The front bearing of a servo motor must not shift in its aluminium seat, and this part clamps its outer ring there. Your datum is the ring's rear face, on the shaft's axis.

The ring is 52 mm outside, and its flat face runs in to 45.2 mm. It stands 0.08 to 0.2 mm proud of the seat's end. Three M4 threads in the shield lie on a 63 mm circle, 120° apart. A 32 mm shaft collar turns in the middle at up to 3000 rpm. The potted winding begins 4.8 mm behind the datum, right over the screws, whose heads are 2.2 mm high.

The shaft can push rearward with 98 N. It is dry inside and about 100 °C. Yearly need: 20,000.

Space behind the ring decides the thickness. Of 4.8 mm, the screw heads take 2.2 mm, so a 2 mm plate leaves 0.6 mm to the winding. A flat plate in DC01, blanked and pierced in one compound die and zinc plated, is enough.

The bore is 45 mm, so the plate covers the ring's whole flat face and clears the turning collar by 6.5 mm all round. The body is 58 mm across, with three ears 11 mm wide out to the screws. Because the ring stands proud, the plate meets it before the shield and clamps it.

Each ear takes 98 / 3 = 33 N. With 7.2 mm from screw to the middle of the ring's face, bending is 33 × 7.2 / (11 × 2² / 6) = 32 MPa, low for mild steel. Screw tightening bends the ears more, so its torque is to be tested.

The model, in build123d:

```python
"""Bearing retainer."""

import math
from build123d import *

CLEARANCE = {2: 2.4, 2.5: 2.9, 3: 3.4, 4: 4.5, 5: 5.5}
RETAINER_T, RETAINER_BORE, RETAINER_D, RETAINER_R, RETAINER_EAR = 2, 45, 58, 31.5, 5.5


def polar(radius, degrees):
    return radius * math.cos(math.radians(degrees)), radius * math.sin(math.radians(degrees))


def circle_of(radius, count, first=0):
    return [polar(radius, first + 360 * k / count) for k in range(count)]


RETAINER_SCREWS = circle_of(RETAINER_R, 3, 90)

with BuildPart() as retainer:
    with BuildSketch() as plate:
        Circle(RETAINER_D / 2)
        with PolarLocations(RETAINER_R - RETAINER_EAR / 2, 3, 90):
            SlotCenterToCenter(RETAINER_EAR, 2 * RETAINER_EAR)
        fillet([v for v in plate.vertices() if abs(math.hypot(v.X, v.Y) - RETAINER_D / 2) < 0.01], 2)
        Circle(RETAINER_BORE / 2, mode=Mode.SUBTRACT)
        with Locations(RETAINER_SCREWS):
            Circle(CLEARANCE[4] / 2, mode=Mode.SUBTRACT)
    extrude(amount=RETAINER_T)

result = retainer.part
```
